This part drives the toothed belt of a long, fast linear axis. Motors may be coupled to it on either side or on both.

All positions are from its middle, along its axis:

- Belt: AT10, 10 mm pitch, 50 mm wide, wrapped half round. It must run at 13.9 m/s or more at 3,000 rpm, and may not walk off sideways.
- Strand forces: up to 5.5 kN tight and 3.3 kN slack.
- Housing: a pocket 96 mm in diameter and 60 mm wide; outer faces at ±57 mm.
- Bearings: two 6206 (30 x 62 x 16 mm), inner faces at ±35.2 mm, pushed on from the ends.
- Couplings: 30 H7 hubs with 8 mm keys, needing at least 30 mm of shaft outside the housing.
- Torque: 99 N m, possibly all from one side.

Ten a year are needed.

Speed fixes the teeth: 27 would give 13.5 m/s at 3,000 rpm, 28 give 14.0. The outside is then 87.3 mm in diameter.

Pulley and shaft are one piece of C45, so no hub joint has to carry the torque. It is turned, the grooves are milled in a dividing head, and seats and stubs are ground between centres in one holding. The toothed part is 52 mm wide. Flanges are separate, on three M4 threads a side, because solid ones would block the groove cutter.

A 37 mm shoulder locates each bearing. The seats are 30.002 to 30.011 mm, to grip the inner rings. The stubs beyond are ground to 29.98 to 29.99 mm, so the bearings slip over them and an H7 hub fits. The shaft is 184 mm long, leaving 35 mm outside each face.

The keyways are 8 x 4 mm, open at the end. On the 26 mm left there, 99 N m makes 16 x 99,000 / (π x 26³) = 29 MPa. Nickel plating protects the teeth. Seats and stubs are masked for it: a layer of 0.01 mm would add 0.02 mm to their diameters, and the bearings would no longer slip over the stubs.

CAD program (FreeCAD, mm):

```python
"""Drive pulley."""

import math
import FreeCAD as App
import Part
from FreeCAD import Vector

BREAK = 0.5  # lead-in on bores and shafts
BEARING_BORE = 30
BEARING_X = 35.2
SEAT_D = BEARING_BORE + 0.01
TOOTH_ANGLE = 25
TEETH, PULLEY_D, PULLEY_W = 28, 87.3, 52
PULLEY_GROOVE_W, PULLEY_GROOVE_H, PULLEY_TIP_R = 5.4, 2.35, 1.2  # AT10 groove of ISO 17396: the belt's teeth ride on its floor, with 0.4 of flank play
ROOT_R = PULLEY_D / 2 - PULLEY_GROOVE_H
SHOULDER_D, SEAT_L, SHAFT_L = 37, 17, 184
STUB_D = 29.99
CENTRE_D = 5  # centre holes
KEY_W, KEY_DEPTH, KEY_L = 8, 4, 33  # DIN 6885 keyway
FLANGE_CIRCLE = 52
FLANGE_SCREWS = 3
FLANGE_THREAD = 10


def groove_outline(width):
    """A groove for the belt's tooth, up along x, from one rounded tip to the other."""
    angle = math.radians(TOOTH_ANGLE)
    flank = Vector(math.cos(angle), math.sin(angle), 0)
    normal = Vector(-math.sin(angle), math.cos(angle), 0)
    foot = Vector(ROOT_R, width / 2, 0)
    # the tip's centre lies PULLEY_TIP_R from the flank and from the outer circle
    start = foot + normal * PULLEY_TIP_R
    centre_r = PULLEY_D / 2 - PULLEY_TIP_R
    along = start.dot(flank)
    rise = -along + math.sqrt(along ** 2 - start.dot(start) + centre_r ** 2)
    centre = start + flank * rise
    outward = centre * (1 / centre.Length)
    middle = outward - normal
    middle = middle * (1 / middle.Length)
    side = [foot, foot + flank * rise, centre + middle * PULLEY_TIP_R, centre + outward * PULLEY_TIP_R]
    return [Vector(p.x, -p.y, 0) for p in reversed(side)] + side


def toothed_section():
    pitch = 360 / TEETH
    outline = groove_outline(PULLEY_GROOVE_W)
    grooves = []
    for i in range(TEETH):
        turn = App.Rotation(Vector(0, 0, 1), i * pitch)
        grooves.append([turn.multVec(p) for p in outline])
    edges = []
    for i, p in enumerate(grooves):
        land = math.radians((i + 0.5) * pitch)
        land_middle = Vector(PULLEY_D / 2 * math.cos(land), PULLEY_D / 2 * math.sin(land), 0)
        following = grooves[(i + 1) % TEETH]
        edges += [
            Part.Arc(p[0], p[1], p[2]).toShape(),
            Part.LineSegment(p[2], p[3]).toShape(),
            Part.LineSegment(p[3], p[4]).toShape(),
            Part.LineSegment(p[4], p[5]).toShape(),
            Part.Arc(p[5], p[6], p[7]).toShape(),
            Part.Arc(p[7], land_middle, following[0]).toShape(),
        ]
    return Part.Face(Part.Wire(edges))


def pulley_profile(length):
    """Radius and height of one half, from the shaft's end to the teeth."""
    end, seat = length / 2, BEARING_X + SEAT_L
    return [(STUB_D / 2 - BREAK, end), (STUB_D / 2, end - BREAK), (STUB_D / 2, seat + BREAK), (SEAT_D / 2, seat),
            (SEAT_D / 2, BEARING_X), (SHOULDER_D / 2 - BREAK, BEARING_X), (SHOULDER_D / 2, BEARING_X - BREAK),
            (SHOULDER_D / 2, PULLEY_W / 2)]


def keyway(length, way):
    """Cutter for the keyway at one end of the shaft, open at the end."""
    floor = STUB_D / 2 - KEY_DEPTH
    inner = length / 2 - KEY_L
    a = Vector(floor, -KEY_W / 2, way * (length / 2 + KEY_W))
    b = Vector(floor, -KEY_W / 2, way * (inner + KEY_W / 2))
    c = Vector(floor, 0, way * inner)
    d = Vector(floor, KEY_W / 2, way * (inner + KEY_W / 2))
    e = Vector(floor, KEY_W / 2, way * (length / 2 + KEY_W))
    outline = Part.Wire([
        Part.LineSegment(a, b).toShape(),
        Part.Arc(b, c, d).toShape(),
        Part.LineSegment(d, e).toShape(),
        Part.LineSegment(e, a).toShape(),
    ])
    return Part.Face(outline).extrude(Vector(2 * KEY_DEPTH, 0, 0))


length = SHAFT_L
keyed = True

half = [(0, length / 2 - CENTRE_D / 2 / math.tan(math.radians(30))), (CENTRE_D / 2, length / 2)] + pulley_profile(length)
points = [Vector(r, 0, -z) for r, z in half] + [Vector(r, 0, z) for r, z in reversed(half)]
shaft = Part.Face(Part.makePolygon(points + points[:1])).revolve(Vector(0, 0, 0), Vector(0, 0, 1), 360)

teeth = toothed_section().extrude(Vector(0, 0, PULLEY_W))
teeth.translate(Vector(0, 0, -PULLEY_W / 2))
wheel = shaft.fuse(teeth).removeSplitter()

cutters = []
for way in (1, -1):
    for i in range(FLANGE_SCREWS):
        angle = 2 * math.pi * i / FLANGE_SCREWS
        position = Vector(FLANGE_CIRCLE / 2 * math.cos(angle), FLANGE_CIRCLE / 2 * math.sin(angle), way * PULLEY_W / 2)
        cutters.append(Part.makeCylinder(4 / 2, FLANGE_THREAD, position, Vector(0, 0, -way)))
    if keyed:
        cutters.append(keyway(length, way))

result = wheel.cut(cutters).removeSplitter()
Part.show(result)
```
